This part leads magnetic flux from one end of a contactor's coil core to the top of a rocking armature, and sits between the core and a brass frame leg. From the leg's inner face, the core (9.5 mm across, tapped M3) ends at 2.66 mm, a 20.2 mm coil flange on the same axis starts at 3.2 mm, the 20 mm wide armature starts at 5.75 mm, and its arms swing from 16.5 mm; closed, the armature lies level with its top 13.44 mm below the core's axis, and a brass stop 9 mm from the leg must land on this part to leave a 0.06 mm gap. At the axis's height the leg has a 3.3 mm screw hole and, 6.5 mm to either side, a 2.03 mm hole and a 2.03 x 2.5 mm level slot for 2 mm dowels; the closed armature must be held here with 14 N, through 75 g shocks, in 20,000 units a year.

An angle bent from 2.66 mm DC01 steel fills the space between leg and core and turns under the coil. At 20,000 a year it is pierced and bent in a progressive die, annealed for its magnetic properties and nickel plated.

- **Section:** 24 x 2.66 = 64 mm², the same as the core round its tapped hole.
- **Foot:** it reaches 13 mm from the leg and overlaps the armature by 7.25 x 20 mm. Holding 14 N there takes about 0.5 T, or 0.5 x 145/64 = 1.1 T in the angle before leakage.
- **Bend:** the 1.4 mm inside radius clears the coil flange by 0.24 mm.
- **Dowel holes:** a screw in its 3.3 mm hole could shift 0.15 mm, more than the whole 0.06 mm gap. Two 1.98 mm holes therefore grip dowels. They are reamed with the part seated on its pole face, because that face's height matters.

The upright's top corners have a 6 mm radius.

The model, in FreeCAD:

```python
"""Upper pole. Two dowels fix the height of its face and keep it level."""

import math

import FreeCAD as App
import Part
from FreeCAD import Vector

FRAME_Z = 2.2
LEG_X = 22.5
EDGE_R = 1
IRON_T, IRON_W, IRON_R, RESIDUAL = 2.66, 24, 1.4, 0.06
POLE_TIP_X, POLE_TOP, POLE_CORNER_R, SCREW_HOLE_D = 9.5, 6.5, 6, 3.3
DOWEL_Y = 6.5
DOWEL_TIGHT = 1.98
CORE_Z = 21.4
ARMATURE_T = 3.04
LOWER_DROP = CORE_Z - FRAME_Z - IRON_T / 2  # from the core's axis to the middle of a pole's foot
UPPER_DROP = LOWER_DROP - IRON_T - ARMATURE_T - 2 * RESIDUAL


def pole_line(drop):
    return [(-IRON_T / 2, POLE_TOP), (-IRON_T / 2, -drop), (POLE_TIP_X - LEG_X, -drop)]


def bent(line, t, r):
    """Section of sheet t thick along its middle line, with a bend of inside radius r."""
    (x, top), (_, foot), (tip, _) = line
    x_in, x_out = x - t / 2, x + t / 2
    z_in, z_out = foot + t / 2, foot - t / 2
    cx, cz = x_in - r, z_in + r  # centre of the bend

    def point(px, pz):
        return Vector(px, 0, pz)

    def side(a, b):
        return Part.makeLine(point(*a), point(*b))

    def bend(radius):
        d = radius * math.sqrt(0.5)
        return Part.Arc(
            point(cx + radius, cz), point(cx + d, cz - d), point(cx, cz - radius)
        ).toShape()

    return Part.Face(Part.Wire([
        side((x_in, top), (x_out, top)),
        side((x_out, top), (x_out, cz)),
        bend(r + t),
        side((cx, z_out), (tip, z_out)),
        side((tip, z_out), (tip, z_in)),
        side((tip, z_in), (cx, z_in)),
        bend(r),
        side((x_in, cz), (x_in, top)),
    ]))


drop = UPPER_DROP
dowelled = True

section = bent(pole_line(drop), IRON_T, IRON_R)
section.translate(Vector(0, -IRON_W / 2, 0))
angle = section.extrude(Vector(0, IRON_W, 0))

# corners at the top of the pole
corners = [
    e for e in angle.Edges
    if e.CenterOfMass.z > POLE_TOP - 0.01 and abs(e.CenterOfMass.y) > IRON_W / 2 - 0.01
]
angle = angle.makeFillet(POLE_CORNER_R, corners)

# upright edges at the tip of the foot
corners = [
    e for e in angle.Edges
    if e.CenterOfMass.x < POLE_TIP_X - LEG_X + 0.01
    and abs(e.CenterOfMass.y) > IRON_W / 2 - 0.01
]
angle = angle.makeFillet(EDGE_R, corners)

holes = [(0, SCREW_HOLE_D)]
if dowelled:
    holes += [(-DOWEL_Y, DOWEL_TIGHT), (DOWEL_Y, DOWEL_TIGHT)]
for y, d in holes:
    angle = angle.cut(
        Part.makeCylinder(d / 2, IRON_T + 2, Vector(-IRON_T - 1, y, 0), Vector(1, 0, 0))
    )

result = angle
Part.show(result)
```
